- Closes the rear of a 10 mm air cylinder and takes the piston's rear stop.
- Datum: the cap's inner face, lengths toward the rear.
- Housing: 10.5 mm seat up to 1.64, then a 20° cone (from the axis) opening to 11.2 at 2.6. Behind it lie the circlip's groove, up to 3.7, and an 11 mm bore, through which the cap must pass. The housing ends at 4.7.
- An 11 × 1 circlip lies with its front face at 2.7. Inside its lugs a round space of 5.3 mm is free.
- Seal: O-ring 9 × 1, nitrile.
- A 9 mm soft pad strikes the inner face with up to 430 N; proof pressure is 12 bar.
- Must come out at the bench with hand tools, and must go in far enough for the circlip to snap home.
- -10 to +60 °C. Quantity: 10,000 a year.

All its working surfaces are round, so the cap is turned from 6061-T6 bar and anodised.

The front land is 10.45 mm in the 10.5 mm seat. The groove is 9 mm at its root and 1.3 mm wide. It leaves the 1 mm cord 0.75 mm of height, a squeeze of 25%.

The rear land is a 20° cone up to 10.95 mm, matching the housing. It can move about 0.23 mm past its working place before it seats, which gives the circlip room to enter its groove. In service, pressure and the pad push the flat rear face against the clip.

A 4 mm boss, 1.8 mm high, fits between the circlip's lugs and stays inside the housing. Its blind M2.5 thread takes a screw to draw the cap out. About 0.9 mm of metal remains under the drill point, so the thread opens no leak path.

CAD program (OpenSCAD, mm):

```openscad
// Rear cap. Inner face on z = 0, boss up.

$fn = 96;

SLIP = 0.05;
STATIC_LEAD_ANGLE = 20;
M2_5 = 2.5;
CORE = 2.05;
SINK = 2.7;
DRILL_POINT = 140;
EDGE = 0.2;
CAP_SEAT_D = 10.5;
CLIP_BORE_D = 11;
CAP_GROOVE_D = 9;
CAP_GROOVE_W = 1.3;
CAP_LAND = 0.5;
CAP_T = 2.7;
CAP_CHAMFER = 0.15;
// a grip inside the circlip, tapped M2.5 to draw the cap out
CAP_BOSS_D = 4;
CAP_BOSS_H = 1.8;
PULLER_THREAD = 2.5;
PULLER_DRILL = 3.2;

// Half the section of a round piece or bore, from (diameter, z) corners.
module half_section(points) {
    polygon([for (p = points) [p[0] / 2, p[1]]]);
}

// The length of a cone between two diameters, at an angle from its axis.
function cone(small, large, angle) = (large - small) / 2 / tan(angle);

// Corners of the cap's rim from its inner face: the rear land is a cone, which stops on the seat's cone 0.2 past its working place.
function cap_rim() =
    let (
        front = CAP_SEAT_D - SLIP,
        rear = CLIP_BORE_D - SLIP,
        groove_end = CAP_LAND + CAP_GROOVE_W
    )
    [
        [front - 2 * CAP_CHAMFER, 0],
        [front, CAP_CHAMFER],
        [front, CAP_LAND],
        [CAP_GROOVE_D, CAP_LAND],
        [CAP_GROOVE_D, groove_end],
        [front, groove_end],
        [rear, groove_end + cone(front, rear, STATIC_LEAD_ANGLE)],
        [rear, CAP_T]
    ];

top = CAP_T + CAP_BOSS_H;
thread_end = top - PULLER_THREAD;
hole_end = top - PULLER_DRILL;

module cap() {
    rotate_extrude()
        half_section(concat(
            [[0, 0]],
            cap_rim(),
            [
                [CAP_BOSS_D, CAP_T],
                [CAP_BOSS_D, top - EDGE],
                [CAP_BOSS_D - 2 * EDGE, top],
                [SINK, top],
                [M2_5, top - (SINK - M2_5) / 2],
                [M2_5, thread_end],
                [CORE, thread_end],
                [CORE, hole_end],
                [0, hole_end - cone(0, CORE, DRILL_POINT / 2)]
            ]
        ));
}

cap();
```
